The hood of a greenhouse spraying cart has two level Ø25 mm tubes with their axes 273 mm apart, and a thin sheet cowl lies between them. Two cross pieces per cart, 120 a year, tie the tubes together and hold the cowl down. The cowl's underside lies 7.5 mm above the tubes' axes, and each cross piece takes two M4 screws from above, 100 mm either side of the middle. It bears a share of the 2 kg cowl and of a light lid that rests on it when open. It stands in damp air with crop chemicals.

The cowl needs a flat seat and two threads, so a plain strip does the job: 304 plate, 25 mm wide and 5 mm thick, laser-cut. The thickness comes from the screws. An M4 thread through 5 mm has seven turns, so no nuts are needed under the hood, where a spanner hardly reaches.

With its top 7.5 mm above the tubes' axes, the strip's lower edge lies at 2.5 mm. There the tubes' flanks are 248.5 mm apart, and that is its length. The square ends touch at the lower edge and leave about 2 mm open at the top, which makes a ready groove for the weld.

The two holes are drilled and tapped 200 mm apart. The strip is passivated with the hood.

The part in CadQuery (millimetres):

```python
"""Cowl bar: x runs from tube to tube, and z = 0 is its underside, 2.5 above the tubes' axes."""

import math
import cadquery as cq

SIDES = (-1, 1)
BODY_W = 300
TUBE = 25
PANEL_T = 1
PLATE_T = 5
OUT_X = BODY_W / 2 - PANEL_T
SIDE_X = OUT_X - TUBE / 2
COWL_N = 7.5
TAB_W = 25
COWL_SCREW_X = 100

HALF = TUBE / 2
TAB_ROOT = SIDE_X - math.sqrt(HALF**2 - (COWL_N - PLATE_T) ** 2)  # half the strip's length: where its lower edge meets a tube

result = (
    cq.Workplane("XY")
    .rect(2 * TAB_ROOT, TAB_W)
    .pushPoints([(side * COWL_SCREW_X, 0) for side in SIDES])
    .circle(4 / 2)
    .extrude(PLATE_T)
)
```
